- Rotating hub that joins a belt pulley to a pusher propeller and turns on a fixed spindle.
- Datum: front face of the front bearing; z aft.
- Bearings: two of 25 × 52 × 15 mm, starting at z 0 and z 122. A spacer of 32 mm outside diameter stands between their inner rings.
- Pulley: seats at z 14 on a 68 mm pilot, with six M6 on an 88 mm circle. The belt's middle runs at z 10.5.
- Propeller adaptor: seats at z 160, with six M8 on a 75 mm circle and a spigot 51.93 mm across and 4 mm deep.
- Loads: 118 N·m, 1,100 N thrust, about 2.3 kN of belt pull; 2,650 rpm.
- Runs up to 50 K above fitting temperature, beside an engine.
- 40 a year.

Everything here is round and must run true, so I turn it from 7075, which is light and holds threads well.

Both bearing seats are 51.96 mm, 0.04 under the bearing. Aluminium outgrows steel by about 0.03 mm on this diameter at 50 K, which leaves only 0.01 mm of grip at these sizes. P7 lets a seat be as wide as 51.979 mm, and a ring may measure 51.987 mm: that pair is 0.008 mm tight when cold but about 0.02 mm loose when warm, and the ring would creep. So the outer rings must also be bonded in with retaining compound. The barrel is warmed to fit them. Between the seats the bore drops to 46 mm, which leaves 3 mm shoulders, 107 mm apart, and clears the spacer.

Outside, a 102 mm flange, 12 mm thick, takes the pulley's screws. The pulley's belt runs almost over the front bearing, so it hardly bends the barrel. The tube behind is 62 mm, with an 8 mm wall that thins to 5 mm where the rear bearing's seat begins.

The rear flange is 96 mm across and 28 mm long, which gives the propeller's M8 screws deep threads. The bearing bore runs on to its end face and centres the adaptor's spigot.

The model, in CadQuery:

```python
"""Barrel."""

import cadquery as cq

SHRINK = 0.04  # by which a seat is smaller than its C3 bearing, since the aluminium barrel runs warm: the middle of P7

PROP_X = 2305
ENGINE_X = 2071
BRACKET_T = 20
PULLEY_X = ENGINE_X + BRACKET_T + 3
PULLEY_WEB = (22, 30)
PULLEY_PCD = 88
PROP_BEARING, PROP_BEARING_X = (25, 52, 15), (2110, 2232)  # 6205
BARREL_D = 68
FLANGE_D = 96
ADAPTOR_T = 8
SPINNER_PLATE_T = 2
PROP_HUB = 50
PROP_PCD = 75
FLANGE_X = PROP_X - PROP_HUB / 2 - SPINNER_PLATE_T - ADAPTOR_T
BARREL_Z = (PULLEY_X + PULLEY_WEB[1] - PROP_BEARING_X[0], FLANGE_X - PROP_BEARING_X[0])  # the faces that the pulley and the propeller seat on


def profile(*steps):
    """A turned contour as (radius, z), from steps of (diameter, from, to, chamfer at its start, chamfer at its end)."""
    points = []
    for d, start, end, *edges in steps:
        first, last = [*edges, 0, 0][:2]
        points += [(d / 2 - first, start), (d / 2, start + abs(first)), (d / 2, end - abs(last)), (d / 2 - last, end)]
    return list(dict.fromkeys(points))


def barrel_blank():
    """z runs aft from the front bearing's face."""
    (first, last), (_, seat, width), (web, end) = PROP_BEARING_X, PROP_BEARING, BARREL_Z
    outer = profile((BARREL_D - 0.05, 0, web, 1), (102, web, web + 12, 0.5), (62, web + 12, end - 28), (FLANGE_D, end - 28, end, 0, 0.5))
    inner = profile((seat - SHRINK, 0, width, -0.5), (46, width, last - first), (seat - SHRINK, last - first, end, 0, -0.5))
    return cq.Workplane("XZ").polyline(outer + inner[::-1]).close().revolve(360, (0, 0, 0), (0, 1, 0))


web, end = BARREL_Z
pulley_holes = cq.Workplane("XY", origin=(0, 0, web)).polarArray(PULLEY_PCD / 2, 0, 360, 6).circle(6 / 2).extrude(12)
prop_holes = cq.Workplane("XY", origin=(0, 0, end - 28)).polarArray(PROP_PCD / 2, 0, 360, 6).circle(8 / 2).extrude(28)

result = barrel_blank().cut(pulley_holes).cut(prop_holes)
```
